Two people lift a wheeled robot by a bar on each side, each with both gloved hands. Design that bar. It spans two upright sheet brackets whose facing sides are 489 mm apart; each carries a round plug, 18.7 mm across and 20 mm long, on the bar's axis. The brackets flex as the robot's plastic shell grows in the sun, so the bar may be fixed to one plug only. A snatched lift puts 560 N upward on it. It stays behind a cover, in damp air at -20 to 50 °C. Sixty are needed a year.

A tube suits both the hand and the plugs. I take 22 mm outside with a 1.5 mm wall: the 19 mm bore slips over the plugs with 0.3 mm to spare, room for adhesive at one end and for sliding at the other.

The worst lift is one pull at mid-span: 560 x 489 / 4 = 68,500 N mm. The tube has 464 mm³, so it sees 148 MPa. Aluminium 6061-T6 yields at about 276 MPa, and the bar sags some 4 mm.

It is 487 mm long, which leaves 2 mm between the brackets for their movement, while the 20 mm plugs stay well engaged. There are no holes or bends to weaken it. Drawn tube is sawn to length and anodised, which stops it marking gloves.

CAD program (FreeCAD, mm):

```python
"""Handle."""

import FreeCAD as App
import Part
from FreeCAD import Vector

SHEET = 3.04
AXLE_X = 260
PROFILE = 25
HANDLE_D = 22
HANDLE_WALL = 1.5
HANDLE_END_PLAY = 2

BRACKET_X = AXLE_X - PROFILE / 2
HANDLE_SPAN, HANDLE_BORE = 2 * (BRACKET_X - SHEET), HANDLE_D - 2 * HANDLE_WALL
HANDLE_L = HANDLE_SPAN - HANDLE_END_PLAY

outer = Part.makeCylinder(HANDLE_D / 2, HANDLE_L)
bore = Part.makeCylinder(HANDLE_BORE / 2, HANDLE_L + 2, Vector(0, 0, -1))

result = outer.cut(bore)
Part.show(result)
```
